Two identical pieces, back to back at the wheel's middle plane, form the hub of a cargo cart's 160 x 42 mm caster; design that piece, of which 1,200 are needed a year. Its solid polyurethane tyre has a bore of 99 mm at the middle plane, widening to 100 mm at 18 mm out, then a recess of 109 mm diameter. A 608 bearing (8 x 22 x 7) must sit with its outer face 20 mm from the middle plane, and the fork's leg stands at 26 mm. The wheel carries 310 N standing and about 2.5 times that over a door sill, on damp and dusty concrete.

At 1,200 a year one mould pays, and a piece that mates with its own copy needs only one. Glass-filled PA6 is stiff enough for thin walls.

Splitting the hub at the middle plane lets a solid tyre go on without stretching over a lip. Each half has a seat that tapers from 100 to 99 mm, matching the tyre and giving the mould draft, and a 108 mm lip that enters the tyre's recess. Four 4.5 mm holes at 33 mm radius take screws that pull the halves together and hold the tyre between the lips.

Rim and web are about 3 mm thick, with rounded roots, so the piece cools evenly. The central boss reaches 20 mm out. Its bearing seat is bored after moulding to 21.90 mm, a 0.10 mm press on the 608, because moulding alone would not hold that fit. A shoulder 7 mm down sets the bearing's depth. A press of 0.04 mm would not last: glass-filled PA6 swells by about 0.2% as it takes up moisture from room air, which is 0.04 mm on this bore, and by more on a damp floor, so the bearing's outer ring would creep in its seat. So the bore is cut only after the mouldings have been conditioned to room moisture, and if a damp floor then swells them by as much again, 0.06 mm of the press is left. The 0.10 mm press stretches the boss by about 0.45%, which the material bears.

The model, in CadQuery:

```python
"""Caster hub."""

import cadquery as cq

CLEAR = {3: 3.4, 4: 4.5, 5: 5.5, 6: 6.6, 8: 9}  # clearance holes, ISO 273 medium
HUB_D, HUB_SEAT_D, HUB_W, HUB_WALL, HUB_SCREW_R = 108, 100, 21, 3, 33
HUB_BOSS = 20
HUB_BORE = 21.9  # a 0.10 mm press on the 608, bored after the moulding is conditioned to room moisture
BEARINGS = {"608": (8, 22, 7, 12.5), "6000": (10, 26, 8, 15), "6001": (12, 28, 8, 17.1), "6003": (17, 35, 10, 22.8), "6004": (20, 42, 12, 27), "6202": (15, 35, 11, 21.4)}  # bore, outside, width, inner ring


def hub_outline():
    """Half a caster hub, from the wheel's middle plane outward."""
    r, lip = HUB_SEAT_D / 2, HUB_W - HUB_WALL
    seat = HUB_BOSS - BEARINGS["608"][2]
    return (
        cq.Workplane("XZ")
        .moveTo(9.9, 0)
        .lineTo(r - 0.5, 0)
        .lineTo(r, lip)
        .lineTo(HUB_D / 2, lip)
        .lineTo(HUB_D / 2 - 0.04, HUB_W)
        .lineTo(r - HUB_WALL + 1, HUB_W)
        .lineTo(r - HUB_WALL, lip)
        .lineTo(r - HUB_WALL - 0.5, HUB_WALL + 2)
        .radiusArc((r - HUB_WALL - 2.5, HUB_WALL), 2)
        .lineTo(15.5, HUB_WALL)
        .radiusArc((14, HUB_WALL + 1.5), 1.5)
        .lineTo(13.6, HUB_BOSS)
        # bearing seat
        .lineTo(HUB_BORE / 2 + 0.5, HUB_BOSS)
        .lineTo(HUB_BORE / 2, HUB_BOSS - 0.5)
        .lineTo(HUB_BORE / 2, seat)
        .lineTo(9.7, seat)
        .close()
    )


HUB_SCREWS = (
    cq.Workplane("XY")
    .polarArray(HUB_SCREW_R, 0, 360, 4)
    .circle(CLEAR[4] / 2)
    .extrude(HUB_WALL)
)

hub = hub_outline().revolve(360, (0, 0, 0), (0, 1, 0)).cut(HUB_SCREWS)

result = hub
```
